- Bearing housing for the suspension pivots of a six-wheel lunar rover.
- Datum: the near face of the 15 mm aluminium plate that it is fitted to; distances run through the plate.
- The plate has a 32.3 mm hole and four M5 threads on a 44 mm circle, reached from the far side.
- A 20 mm shaft turns in two bought bushes, one in each end of the housing. Each has a sleeve 23 mm across and 14 long, and a collar 30 mm across and 1.9 thick.
- The shaft's shoulder lies at -2 mm, its end washer at 47.1 mm. End play wanted: 0.3 mm.
- Load: 100 N m of tilting moment in a skid turn on Earth. Swing ±30 degrees, slow.
- Dust and cold. Four a year.

The length follows from the shaft: 49.1 mm between shoulder and washer, less two collars of 1.9 and 0.3 of play, leaves 45 mm. That keeps the bushes' middles 31 mm apart, so 100 N m become 3.2 kN on each, about 11 MPa on its sleeve.

I turn the housing from 6061. The tube is 32 mm outside, to slide into the plate, and 23 mm inside for the pressed bushes. It sees 100,000 / 2,360 = 42 MPa.

One end is flush with the plate's near face. A 56 mm flange, 6 mm thick, bears on the far face, where the screws can be reached. Tilting about the flange's rim pulls the worst M5 screw with about 1.2 kN. The four holes are 5.5 mm.

CAD program (OpenSCAD, mm):

```openscad
// Pivot housing. The plate's near face, the brief's datum, lies at z = 10, and its far face at z = 25.

$fn = 96;
eps = 0.01;

PIVOT_PCD = 44;
CLEAR_5 = 5.5;

bore = 11.5;    // radii
hub = 16;
flange = 28;
near = 10;      // heights
seat = 25;
flange_top = 31;
top = 55;
edge = 0.5;     // chamfer


module circle_of(diameter, count = 4, start = 45) {
    for (k = [0 : count - 1])
        rotate([0, 0, start + k * 360 / count])
            translate([diameter / 2, 0, 0])
                children();
}


module rod(diameter, start, end) {
    translate([0, 0, start])
        cylinder(d = diameter, h = end - start);
}


// A half section (radius, height) revolved about z.
module housing() {
    rotate_extrude()
        polygon([
            [bore, near + edge],
            [bore + edge, near],
            [hub - edge, near],
            [hub, near + edge],
            [hub, seat],
            [flange - edge, seat],
            [flange, seat + edge],
            [flange, flange_top - edge],
            [flange - edge, flange_top],
            [hub, flange_top],
            [hub, top - edge],
            [hub - edge, top],
            [bore + edge, top],
            [bore, top - edge]
        ]);
}


difference() {
    housing();
    circle_of(PIVOT_PCD)
        rod(CLEAR_5, seat - eps, flange_top + eps);
}
```
